Holder for the inductive switch that watches a gripper's right jaw. It sits on the housing's flat top face.
- Switch: M8x1 thread, nominally 8 mm across, flush type with 2 mm range. Its axis is 6 mm above the face. It must be held without nuts and be easy to change.
- Fixing: two M2.5 threads in the housing, 7 mm apart, in a row parallel to the switch's axis and 6.6 mm to one side of it: the left, seen from above and looking toward the flag.
- Target: a steel flag on the jaw's pivot. Its face passes 9.1 mm from the midpoint of the two threads, measured along the switch's axis, and its corners 8.8 mm.
- The fitter must be able to set the gap to the flag by about 1 mm either way.
- Total height above the face: no more than 15 mm.
- 300 a year, 0 to 80 °C.

A switch without nuts suggests a split clamp. The block is 16 x 20 x 12 mm, with an 8 mm bore along it. A slit of 1.2 mm opens the bore to one side, and an M2.5 screw across the slit closes it on the switch's thread.

The bore ends at a lip 0.5 mm thick with a 7 mm opening. The switch is pushed in up to the lip, so a new one lands in the same place, 1.6 mm from the flag.

On the other side a slot takes both fixing screws. It is 2 mm longer than they need, which gives 1 mm of adjustment each way along the switch. Toward the flag only 0.8 mm of it can be used, because of the flag's corners. All screw heads lie in recesses 2.6 mm deep.

With only 1.15 mm of metal between bore and screw holes, the block is milled from strong 7075-T6. It is anodised black.

The part in build123d (millimetres):

```python
"""Right bracket."""

import math
from build123d import *

DRILL_POINT = 140
MOUTH = 0.4
BRACKET_L, BRACKET_W, BRACKET_H, BRACKET_R = 16, 20, 12, 1
BRACKET_ROW, BRACKET_PITCH, BRACKET_TRAVEL = 6.6, 7, 2
RECESS_W, RECESS_DEPTH, BRACKET_HOLE = 5.2, 2.6, 2.9
SWITCH_D, SWITCH_STOP_D, SWITCH_STOP_T, SLIT = 8, 7, 0.5, 1.2  # for a flush M8 inductive switch with a range of 2 mm
BRACKET_THREAD = (2.5, 9, 10.5)
FRONT = (0, 0, 1)
RIGHT = (1, 0, 0)


def tan(degrees):
    return math.tan(math.radians(degrees))


def facing(normal, points):
    """Places on a face whose outward normal is given."""
    return Locations(*[Plane(origin=p, z_dir=normal).location for p in points])


def hole(*steps, mouth=MOUTH, point=False):
    """A stepped hole down from z = 0: (diameter, depth) for each step, a chamfered mouth, and the drill's point if it is blind."""
    outline, top = [(0, 0), (steps[0][0] / 2 + mouth, 0)], mouth
    for d, depth in steps:
        outline += [(d / 2, -top), (d / 2, -depth)]
        top = depth
    outline.append((0, -top - point * steps[-1][0] / 2 / tan(DRILL_POINT / 2)))
    with BuildPart(mode=Mode.PRIVATE) as cutter:
        with BuildSketch(Plane.XZ):
            Polygon(*dict.fromkeys(outline), align=None)
        revolve(axis=Axis.Z)
    return cutter.part


def bracket_outline():
    with BuildSketch(mode=Mode.PRIVATE) as outline:
        RectangleRounded(BRACKET_L, BRACKET_W, BRACKET_R)
    return outline.sketch


with BuildPart() as bracket:
    extrude(bracket_outline(), amount=BRACKET_H)
    for width, depth in ((RECESS_W, RECESS_DEPTH), (BRACKET_HOLE, BRACKET_H)):  # slides on its screws to set the gap
        with BuildSketch(Plane.XY.offset(BRACKET_H)):
            with Locations((0, -BRACKET_ROW)):
                SlotCenterToCenter(BRACKET_PITCH + BRACKET_TRAVEL, width)
        extrude(amount=-depth, mode=Mode.SUBTRACT)
    with facing(RIGHT, [(BRACKET_L / 2, 0, BRACKET_H / 2)]):  # the switch goes in up to a lip
        add(hole((SWITCH_D, BRACKET_L - SWITCH_STOP_T), (SWITCH_STOP_D, BRACKET_L)), mode=Mode.SUBTRACT)
    with facing(FRONT, [(0, BRACKET_ROW, BRACKET_H)]):
        add(hole((RECESS_W, RECESS_DEPTH), (BRACKET_HOLE, BRACKET_H / 2), (BRACKET_THREAD[0], BRACKET_H), mouth=0), mode=Mode.SUBTRACT)
    with Locations((0, BRACKET_W / 2, BRACKET_H / 2)):
        Box(BRACKET_L, BRACKET_W, SLIT, mode=Mode.SUBTRACT)

result = bracket.part
```
